- Keeps three planet pins from creeping out of a gearbox's carrier.
- The pins are 6 mm in diameter, 120° apart on a 21.12 radius. Their ends lie flush with the floor of a round recess, 50.5 across, in the carrier's rear. That floor is the datum.
- The pins are a light press fit and see no steady thrust.
- Through the middle passes an input hub, 26 across, at seven times the carrier's speed.
- A fixed seal boss ends 3.5 behind the floor; everything that turns with the carrier must stay clear of it.
- The pins must come out again for service.
- 1,500 a year, running in grease.

One flat ring covers all three pins, where separate clips would each need a groove. With no steady thrust, 1 mm of DC01 sheet is stiff enough. It is laser-cut and tumbled, with no bends.

The ring is 50 mm outside, which drops into the recess, and 29 mm inside, which clears the hub by 1.5 mm all round. The pins reach from 18.1 to 24.1 mm off the axis, so they are covered completely.

Three 3.4 mm holes on a 40 mm circle sit midway between the pins. They take M3 button screws, whose heads are 1.65 mm high. Sheet and head make 2.65 mm, and 0.85 mm remains to the seal boss. Cap heads, 3 mm high, would hit it.

The part in CadQuery (millimetres):

```python
"""Pin retainer. Lies over the ends of the three planet pins."""

import cadquery as cq

CLEARANCE = {3: 3.4, 5: 5.5, 6: 6.6}
PLANETS = 3
RETAINER_BORE, RETAINER_D, RETAINER_T = 29, 50, 1
RETAINER_CIRCLE = 40
RETAINER_ANGLE = 180 / PLANETS
RETAINER_THREAD = 3

retainer = (
    cq.Workplane("XY")
    .circle(RETAINER_D / 2)
    .circle(RETAINER_BORE / 2)
    .polarArray(RETAINER_CIRCLE / 2, RETAINER_ANGLE, 360, PLANETS)
    .circle(CLEARANCE[RETAINER_THREAD] / 2)
    .extrude(RETAINER_T)
)

result = retainer
```
